Inside a toy quadcopter, one piece has to roof the battery bay, locate the cell and carry what lies above. Distances run forward from the craft's centre, heights from the ground.

It stands on four posts, 3.4 mm thick, at 17.3 mm fore and aft and to each side, ending at 17.6 mm. The control board lies on it at 22.0 mm, with holes over the posts for 1.7 mm screws. The cell, 42 × 25 × 7.5 mm, starts at -28.5 with its top at 15.6, under 2 mm of squeezed foam; packs may be 43 mm long. A plug 3.6 mm high lies on the cell at -4.2.

The door's barb catches at -31, 9.6 mm up, up to 9 mm wide, and pulls down with about 50 N in a fall. The door's hinge pins, 3.2 mm thick at +23.2 and 11.8 mm up, lie in slots open at the top and must stay there. The door's side walls, 12.9 to 14.1 mm from the middle, reach 10.4 mm up at the cell's tail end, 12.1 mm at -1 and 14 mm from +14.6 to +16.6, where they end. A slide switch, 8.5 × 3.7 × 3.5 mm, sits with its back at +28.9 and its middle 25.2 mm up, its lever forward. Make 200,000 a year.

Six jobs in one place suit a single ABS moulding. A 1 mm roof lies on the posts, and four hollow bosses go on up to the board, so the same screws can clamp board and box. A window in the roof takes the plug, which stands higher than the roof's underside.

Four guides with chamfered ends centre the cell before it meets the foam. Between tail wall and nose stop the pocket is 43.4 mm long, which takes the longest pack.

The latch's pull decides the tail end. The ledge is part of a wall that runs from guide to guide. Deep side walls lead the load forward from it, and a web on the roof ties each one to its tail boss, so the pull reaches the posts and doesn't bend the thin roof.

At the other end two keepers stop 0.15 mm above the hinge pins, so these can turn but not climb out. The switch drops into a slot between small walls at the nose.

The model, in CadQuery:

```python
"""Battery box. The roof of the bay and the cell's guides; it also carries the board and the switch and keeps the door's pins in their cradles."""

import math
import cadquery as cq

ARM = 113  # centre to rotor axis
SEAM = 27  # height of the joint between the shells
RIB_DRAFT = 0.6
BELLY = [(0, 20), (30, 20), (42, 18.2), (60, 13.2), (80, 9), (92, 7.6), (97, 9), (102, 13.2), (108, 15), (ARM, 15)]  # from the centre, depth under the seam
CLEAR_D = 1.9
BOSS_D = 3.4
BELLY_Z = SEAM - BELLY[0][1]
BAY_W = 28.8
DOOR_GAP = 0.3
HINGE_X = 23.2
HINGE_Z = 11.8
HINGE_PIN_D = 3.2
TONGUE_W = 22.4
TRAY_WALL = 1.2
TRAY_TOP = 14
LEDGE_X = -31
LEDGE_Z = 9.6
CATCH_W = 10.2
PANEL = 1.0
DOOR_T = 1.1
CELL_L = 42
CELL_T = 7.5
CELL_X = -28.5
NOSE_STOP = CELL_X + CELL_L + 1.2  # the pocket takes packs up to 43 long
CELL_Z = BELLY_Z + DOOR_T
BOX_ROOF, BOX_FOOT, KEEPER_W = CELL_Z + CELL_T + 2, CELL_Z + 0.3, 2.8  # the door can be pushed past its latch until it meets the foot
BOX_TOP = BOX_ROOF + PANEL
BOX_TAIL, BOX_NOSE = CELL_X - 0.4 - PANEL, 31.6
GUIDES, GUIDE_L, GUIDE_Z, GUIDE_LEAD = (BOX_TAIL + 0.2, -7), 5, 12.5, 0.5  # they centre the cell before it meets the foam
GUSSET_H = 2.5  # webs on the roof tie the side walls to the tail's two bosses
PAD_L = 8
PAD_X = -12.5
BOARD_Z = 22
BOARD_HOLES = [(x * 17.3, y * 17.3) for x in (-1, 1) for y in (-1, 1)]
SWITCH_L = 8.5
SWITCH_W = 3.7
SWITCH_X, SWITCH_Z = 28.9, 25.2


def slope(degrees):
    return math.tan(math.radians(degrees))


def post(d, z0, z1, draft=RIB_DRAFT, x=0, y=0):
    """A round pin or hole that is d across at z0 and widens by its draft toward z1."""
    h = abs(z1 - z0)
    return cq.Solid.makeCone(d / 2, d / 2 + h * slope(draft), h, cq.Vector(x, y, z0), cq.Vector(0, 0, 1 if z1 > z0 else -1))


def rib(x0, x1, y0, y1, z0, z1, draft=RIB_DRAFT):
    """A rib or pocket that has these sides at z0 and widens by its draft toward z1."""
    h = abs(z1 - z0)
    g = h * slope(draft)
    wide_end = cq.Plane(origin=((x0 + x1) / 2, (y0 + y1) / 2, z1), xDir=(1, 0, 0), normal=(0, 0, 1 if z0 > z1 else -1))
    return cq.Workplane(wide_end).rect(abs(x1 - x0) + 2 * g, abs(y1 - y0) + 2 * g).extrude(h, taper=draft)


def panel(x0, x1, across):
    """A piece of the roof from x0 to x1; across is its half width."""
    return cq.Workplane("XY").box(x1 - x0, 2 * across, PANEL, centered=(True, True, False)).translate(((x0 + x1) / 2, 0, BOX_ROOF))


def ledge_sides():
    return rib(LEDGE_X - 0.4, BOX_TAIL + 0.4, -CATCH_W / 2, CATCH_W / 2, BOX_FOOT, BOX_TOP)


half = BAY_W / 2 - DOOR_GAP - TRAY_WALL
out, switch_half = half + PANEL + 0.1, SWITCH_L / 2 + 0.1
boss_x, boss_y = BOARD_HOLES[1]  # at the tail
windows = [(CELL_X + 1.8, PAD_X - PAD_L / 2 - 0.7, half - 1.5), (PAD_X + PAD_L / 2 + 0.7, NOSE_STOP - 1.4, half - 0.4), (NOSE_STOP + PANEL + 0.2, HINGE_X - 1, half - 2.5)]  # from, to, half width

# the door's barb catches over it
ledge = (
    cq.Workplane("XZ")
    .polyline([(CELL_X, BOX_FOOT), (LEDGE_X + 0.3, BOX_FOOT), (LEDGE_X, BOX_FOOT + 0.3), (LEDGE_X, LEDGE_Z), (BOX_TAIL - 0.25, LEDGE_Z), (BOX_TAIL - 0.1, BOX_TOP), (CELL_X, BOX_TOP)])
    .close()
    .extrude(CATCH_W, both=True)
    .intersect(ledge_sides())
)

# roof
box = panel(BOX_TAIL, HINGE_X + KEEPER_W + 0.5, out).union(panel(BOX_TAIL, BOX_NOSE, switch_half + PANEL + 0.4))
box = box.union(
    cq.Workplane("XY", origin=(0, 0, BOX_ROOF))
    .pushPoints([(x, y - math.copysign(2, y)) for x, y in BOARD_HOLES])
    .slot2D(4 + BOSS_D + 1.4, BOSS_D + 1.4, 90)
    .extrude(PANEL)
)
for x in GUIDES:
    box = box.union(panel(x - 0.2, x + GUIDE_L + 0.2, out + GUIDE_LEAD))
for start, end, across in windows:
    box = box.cut(panel(start, end, across).edges("|Z").fillet(2))

# side walls, guides, gussets, hinge keepers and the switch's sides
for s in (-1, 1):
    box = box.union(rib(CELL_X, HINGE_X + KEEPER_W / 2, s * half, s * (half + PANEL), TRAY_TOP + 0.8, BOX_ROOF))
    guides = [rib(x, x + GUIDE_L, s * (half - 0.05), s * (half + PANEL + GUIDE_LEAD - 0.05), GUIDE_Z, BOX_ROOF) for x in GUIDES]
    deep_wall = rib(GUIDES[0] + 1, GUIDES[1] + 1, s * half, s * (half + PANEL), GUIDE_Z, BOX_ROOF)  # between the guides it carries the latch's load to the bosses
    lead_y = half - 0.05 + GUIDE_LEAD
    lead_in = (
        cq.Workplane("YZ")
        .polyline([
            (s * (lead_y + slope(20)), GUIDE_Z - 1),
            (s * (lead_y - 3 * slope(20)), GUIDE_Z + 3),
            (s * (lead_y - 3 * slope(20)), GUIDE_Z - 1),
        ])
        .close()
        .extrude(40, both=True)
    )
    for wall in (*guides, deep_wall):
        box = box.union(wall.cut(lead_in))
    box = box.union(rib(boss_x - PANEL / 2, boss_x + PANEL / 2, s * half, s * (boss_y - BOSS_D / 2), BOX_TOP + GUSSET_H, BOX_TOP))
    box = box.union(rib(HINGE_X - KEEPER_W / 2, HINGE_X + KEEPER_W / 2 + 0.1, s * (TONGUE_W / 2 + 0.5), s * (half + 0.5), HINGE_Z + HINGE_PIN_D / 2 + 0.15, BOX_ROOF))
    box = box.union(rib(SWITCH_X - 0.2 - PANEL, BOX_NOSE - 0.2, s * switch_half, s * (switch_half + PANEL + 0.1), SEAM - 0.2, BOX_TOP))
    box = box.union(rib(SWITCH_X - 0.1 - PANEL, SWITCH_X - 0.1, s * (switch_half - 1), s * (switch_half + 0.5), SEAM - 0.4, BOX_TOP))

# end walls
box = box.union(rib(NOSE_STOP, NOSE_STOP + PANEL + 0.1, -2.5, 2.5, CELL_Z + 3, BOX_ROOF))
box = box.union(rib(BOX_TAIL + 0.1, CELL_X - 0.2, -CATCH_W / 2 - 2, CATCH_W / 2 + 2, BOX_FOOT, BOX_ROOF))
tail_wall = rib(BOX_TAIL + 0.1, CELL_X - 0.2, -half - PANEL, half + PANEL, BOX_FOOT, BOX_ROOF)  # above the door's walls it runs from guide to guide
box = box.union(tail_wall.cut(cq.Workplane("XY").box(80, 40, GUIDE_Z, centered=(True, True, False))))
box = box.union(ledge)
box = box.union(rib(SWITCH_X + 1.2, SWITCH_X + 1.3 + PANEL, -switch_half - 0.5, switch_half + 0.5, SWITCH_Z - SWITCH_W / 2, BOX_TOP))

# board bosses
for x, y in BOARD_HOLES:
    box = box.union(cq.Workplane(obj=post(BOSS_D + 0.8, BOARD_Z, BOX_TOP, x=x, y=y)))
    box = box.cut(cq.Workplane(obj=post(CLEAR_D, BOARD_Z, BOX_ROOF, x=x, y=y)))

result = box
```
